A depth camera of about 0.3 kg sits at the front of a robot car and is tilted by hand from level to 25° down. This part carries it.

Datum: the tilt axis, x forwards and z up, with the camera level.
- The camera's underside is at z = 8. It has two M3 threads, 6 mm deep, at x = -18, 9 mm either side of the middle.
- A fixed base holds the part between two cheeks, 50 mm apart and 3 mm thick, with 4.1 mm holes on the axis. Spring washers outside them give friction.
- The base's floor is at z = -2, from x = -28 to -7. Ahead of it lies the deck, at z = -6.
- Both ends of the tilt need a solid stop.
- The camera's weight acts 10 mm behind the axis when level.
- Dry, dusty use. 200 a year.

Both stops can be part of the outline, so I mill the cradle from 6061 with one side profile across its full width. It is 49.8 mm wide and leaves 0.1 mm at each cheek.

A 4 mm plate carries the camera. At the rear, a heel reaches down to the base's floor and holds the camera level. It takes the weight there, so friction need not. At the front, a toe 8 mm ahead of the axis meets the deck at exactly 25°.

Round the axis the section is thick enough for an M4 thread, 10 mm deep from each side. The pivot screws draw the spring washers against the cheeks through these. Their heads rub on the washers at each tilt, which can unscrew them, so they are set with medium thread locker. Between heel and pivot, a channel is milled underneath. It gives room for the heads of two M3 screws, which pass through 3.4 mm holes into the camera.

CAD program (CadQuery, mm):

```python
"""Camera cradle. Its heel rests on the base when level, and its toe meets the deck at full tilt.
It is drawn in the car's coordinates, with the tilt axis at x = 307, z = 268."""

from math import cos, radians, sin
import cadquery as cq

PITCH = {2.5: 0.45, 3: 0.5, 4: 0.7, 5: 0.8, 6: 1, 12: 1.75}
CLEAR = {2.5: 2.9, 3: 3.4, 4: 4.5, 5: 5.5, 6: 6.6}
DECK_Z = 262
CAMERA_Z = 276
CAMERA_SCREWS = [(289, -9), (289, 9)]
TILT_X = 307
TILT_Z = 268
TILT = 25
CRADLE_HALF = 24.9
CRADLE_T = 4
BASE_REAR = 279
BASE_T = 4


def tap_drill(d, depth):
    return round(d - PITCH[d], 1), depth + 3 * PITCH[d]


def tapped(body, d, depth):
    """Blind threads, with the tap drill's hole under them."""
    for diameter, deep in ((d, depth), tap_drill(d, depth)):
        hole = (
            cq.Workplane("XZ", origin=(TILT_X, -CRADLE_HALF, TILT_Z))
            .circle(diameter / 2)
            .extrude(-deep)
        )
        body = body.cut(hole).cut(hole.mirror("XZ"))
    return body


TOE_X = 8
TOE_Z = (TILT_Z - DECK_Z - TOE_X * sin(radians(TILT))) / cos(radians(TILT))
CRADLE_LINE = [(BASE_REAR + 1, CAMERA_Z), (BASE_REAR + 1, DECK_Z + BASE_T), (BASE_REAR + 5, DECK_Z + BASE_T), (BASE_REAR + 5, CAMERA_Z - CRADLE_T), (TILT_X - 4, CAMERA_Z - CRADLE_T),
               (TILT_X - 4, TILT_Z - 4), (TILT_X + 3, TILT_Z - 4), (TILT_X + TOE_X, TILT_Z - TOE_Z), (TILT_X + TOE_X, TILT_Z + 3), (TILT_X + 4, CAMERA_Z)]

part = cq.Workplane("XZ").polyline(CRADLE_LINE).close().extrude(CRADLE_HALF, both=True)
part = tapped(part, 4, 10)
part = part.cut(
    cq.Workplane("XY", origin=(0, 0, CAMERA_Z))
    .pushPoints(CAMERA_SCREWS)
    .circle(CLEAR[3] / 2)
    .extrude(-CRADLE_T)
)

result = part
```
